A servo motor turns a robot's vertical axis through one pair of spur gears ahead of the reducer. Design the gear on the motor's shaft. All heights are measured down from the motor's flange.

1. Shaft: 22 mm, 50 long, with a 6 mm key from 12 to 46.
2. Mating gear: module 2, 78 teeth, 20°, no profile shift. Its axis is 105 mm away and its teeth lie from 26 to 48.
3. The motor is lowered in with the gear already on it, into a pocket 66 mm across whose floor lies at 51. The motor's spigot reaches down to 5.
4. Torque: 23 N m peak, either way. Speed: 3,000 rpm.
5. Backlash about 0.1 mm, half of it from this gear, since the robot reverses all day. It runs in grease.
6. The gear must not creep along the shaft.
7. 120 a year.

The centre distance fixes the tooth count: 2 × 105/2 − 78 = 27. The tips measure 58 mm, which leaves 4 mm all round in the pocket.

The teeth are 22 mm wide, as wide as the mating gear's. At 23 N m the tooth force is 850 N and the root stress about 850/(22 × 2 × 0.35) = 55 MPa. Strength is ample. Wear and accuracy at 3,000 rpm are what call for 42CrMo4, hobbed and heat-treated, with the bore ground afterwards so that the teeth run true.

Above the teeth a 40 mm hub runs up to 8 mm below the flange, 3 mm clear of the motor's spigot. It holds an M6 set screw opposite the keyway, which bears on the shaft and stops creep. The key takes the torque. Between keyway and tooth root 10.7 mm of steel remain. The keyway is broached right through. It is the usual 2.8 mm deep, 24.8 mm from the bore's far wall. A standard 6 × 6 key stands 2.5 mm out of the shaft, so 0.3 mm stays free over it; a keyway of 2.52 mm would leave only 0.02 mm.

CAD program (CadQuery, mm):

```python
"""J1 pinion, the gear on the motor's shaft. z = 0 is the motor's flange and z points up, so depths below it are negative.
J1_GEAR_Z and J1_MOTOR_Z are heights above the robot's foot: teeth and flange."""

import math
import cadquery as cq

J1_GEARS, J1_MODULE, J1_BACKLASH, J1_GEAR_Z, J1_HUB = (78, 27), 2, 0.05, (255, 277), (40, -8)
J1_MOTOR_Z = 303
KEY_PLAY = 0.3  # over the key's back
HUB_PLAY = 0.03


def polar(r, degrees):
    return r * math.cos(math.radians(degrees)), r * math.sin(math.radians(degrees))


def gear(module, teeth, backlash):
    """Involute teeth of 20 degrees, one of them along x."""
    pitch = module * teeth / 2
    base, root, tip = pitch * math.cos(math.radians(20)), pitch - module * 1.25, pitch + module
    roll = lambda r: math.tan(t := math.acos(min(base / r, 1))) - t
    half = lambda r: math.degrees((module * math.pi / 2 - backlash) / (2 * pitch) + roll(pitch) - roll(r))
    low = max(base, root)
    radii = [root] * (low > root) + [low + (tip - low) * k / 4 for k in range(5)]
    flank = [(r, -half(r)) for r in radii] + [(r, half(r)) for r in radii[::-1]]
    return [polar(r, a + 360 * k / teeth) for k in range(teeth) for r, a in flank]


def key_size(shaft, play=0):
    """DIN 6885, for shafts of 18 to 22 and of 40: the key's width, and its reach from the axis."""
    w, proud = (6, 2.5) if shaft <= 22 else (12, 3)
    return w, shaft / 2 + proud + play


def keyed_bore(shaft, start, end, play=HUB_PLAY):
    w, reach = key_size(shaft, KEY_PLAY)
    plane = cq.Workplane("XY", origin=(0, 0, start))
    bore = plane.circle((shaft + play) / 2).extrude(end - start)  # the fit lies in the bore, as the shafts are bought
    keyway = plane.box(reach, w, end - start, centered=(False, True, False))
    return bore.union(keyway)


J1_SET_SCREW = (-11 - 8, 0, -17)

low, high = (z - J1_MOTOR_Z for z in J1_GEAR_Z)
hub = cq.Workplane("XY", origin=(0, 0, high)).circle(J1_HUB[0] / 2).extrude(J1_HUB[1] - high)
set_screw = cq.Workplane("YZ", origin=J1_SET_SCREW).workplane(offset=-2).circle(6 / 2).extrude(12)

pinion = (
    cq.Workplane("XY", origin=(0, 0, low))
    .polyline(gear(J1_MODULE, J1_GEARS[1], J1_BACKLASH))
    .close()
    .extrude(high - low)
    .union(hub)
    .cut(keyed_bore(22, low, 0))
    .cut(set_screw)
)

result = pinion
```
